This flange connects a turbomolecular pump to its vacuum chamber and holds down the stator stack. Depths are in mm below the chamber sealing face.
- Chamber: ISO-K 160, 180 outside, 12 thick, recess 153 × 4.5. Claws grip the back on a 170 circle; alternatively a collar flange hangs on a retaining ring in the rim.
- Inlet screen: rim 149.5 outside, 142 bore, 1 thick; 5.4 high with its dome. A snap ring of 1.6 wire holds it. It lifts out for washing and stays below the face.
- Rotor: 136 across, top at 13, not to be shaded.
- Top stator ring: 138 bore, top at 12.2, land 142.9 across. It is pressed down here by the housing's screws; air rushing in from below adds up to 1.7 kN.
- Housing: 157 outside, 148 bore, ending at 31, with a locating tongue 153.4 across and 1.5 high.
- 10⁻¹⁰ mbar after baking at 100 °C, with a metal seal to the chamber.
- 1,000 a year.

One inward lip does two jobs here: the screen lies on top of it and the stator stack is clamped under it. It runs from 8.3 to 12.2 mm below the face. The upper depth keeps the domed screen 2.9 mm under the sealing face, and the lower one meets the top ring. The 1.7 kN from below adds about 1,700/(2π × 74) × 3.4/(3.9²/6) = 5 MPa at the lip's root. Its 140 mm throat is wider than the rotor, so it shades no blade.

A groove 1.85 mm wide above the screen's rim takes the snap ring, so no screws are needed in the vacuum.

The flange is stainless 304, turned and then welded to the housing, because a rubber seal there would face the chamber. A recess of 153.5 mm locates the housing's tongue, and a relief of 150 mm keeps the inside weld out of the 148 mm bore. The sealing face and shoulder are finished after welding, which may distort them.

CAD program (FreeCAD, mm):

```python
"""Inlet flange. It stands on its weld seam at z = 0, with the chamber sealing face up at z = 31.

WELD_Z, TOP_Z and STACK_Z are heights over the floor under the pump.
"""

import FreeCAD as App
import Part
from FreeCAD import Vector

EDGE = 0.4  # broken edges
LEAD_IN_H = 2
WELD_Z = 199  # seam of inlet flange and barrel
TOP_Z = 230
BARREL_D = 157
HOUSING_BORE = 148
THROAT_D = 140
WELD_STEP_D, WELD_STEP_H = 153.5, 1.5  # locates the flange for welding
RELIEF_D = 150
SEAM_RELIEF_W = 10
ISO_D, ISO_T, ISO_RECESS_D, ISO_RECESS_H = 180, 12, 153, 4.5  # ISO-K 160
CLAW_D, CLAW_W, CLAW_H = 170, 5, 2  # ISO-K claw groove
RIM_GROOVE_R, RIM_GROOVE_H = 2.5, 1.2  # takes the retaining ring of a collar flange
SCREEN_D, SCREEN_SEAT = 150, 8.3  # its bore, and its ledge under the flange's face
SCREEN_RIM_T = 1
SNAP_WIRE = 1.6
SNAP_GROOVE_W = 1.85
LOWER = (12, 5.7)  # stages, pitch
MIDDLE = (2, 9.6)
UPPER = (1, 17.2)
STACK_Z = 113
STACK_H = sum(stages * pitch for stages, pitch in (LOWER, MIDDLE, UPPER))


def outline(*corners):
    """Half section of a turned piece through (radius, height) corners; a third number chamfers the corner."""
    points = []
    for before, (r, z, *cut), after in zip(corners[-1:] + corners, corners, corners[1:] + corners):
        here = Vector(r, 0, z)
        if cut:
            for other in (before, after):
                points.append(here + (Vector(other[0], 0, other[1]) - here).normalize() * cut[0])
        else:
            points.append(here)
    return Part.Face(Part.makePolygon(points + points[:1]))


def groove(inner_d, outer_d, z, width):
    """A groove in a half section, centred on z."""
    low, high = z - width / 2, z + width / 2
    return outline((inner_d / 2, low), (outer_d / 2, low), (outer_d / 2, high), (inner_d / 2, high))


top, shoulder = TOP_Z - WELD_Z, STACK_Z + STACK_H - WELD_Z
back, ledge, relief = top - ISO_T, top - SCREEN_SEAT, WELD_STEP_H + SEAM_RELIEF_W / 2
section = outline(
    (WELD_STEP_D / 2, 0, 0.2), (BARREL_D / 2, 0, 0.2), (BARREL_D / 2, back), (ISO_D / 2, back, EDGE), (ISO_D / 2, top, EDGE),
    (ISO_RECESS_D / 2, top, EDGE), (ISO_RECESS_D / 2, top - ISO_RECESS_H), (SCREEN_D / 2, top - ISO_RECESS_H), (SCREEN_D / 2, ledge),
    (THROAT_D / 2, ledge, EDGE), (THROAT_D / 2, shoulder), (HOUSING_BORE / 2, shoulder),
    (HOUSING_BORE / 2, relief + LEAD_IN_H), (RELIEF_D / 2, relief), (RELIEF_D / 2, WELD_STEP_H), (WELD_STEP_D / 2, WELD_STEP_H))
claw_groove = groove(CLAW_D - CLAW_W, CLAW_D + CLAW_W, back, 2 * CLAW_H)
snap_groove = groove(SCREEN_D, SCREEN_D + SNAP_WIRE, ledge + SCREEN_RIM_T + SNAP_WIRE / 2, SNAP_GROOVE_W)
rim_centre = Vector(ISO_D / 2 + RIM_GROOVE_R - RIM_GROOVE_H, 0, top - ISO_T / 2)
rim_groove = Part.Face(Part.Wire(Part.makeCircle(RIM_GROOVE_R, rim_centre, Vector(0, 1, 0))))
section = section.cut([claw_groove, snap_groove, rim_groove])
flange = section.Faces[0].revolve(Vector(0, 0, 0), Vector(0, 0, 1), 360)

result = flange
Part.show(result)
```
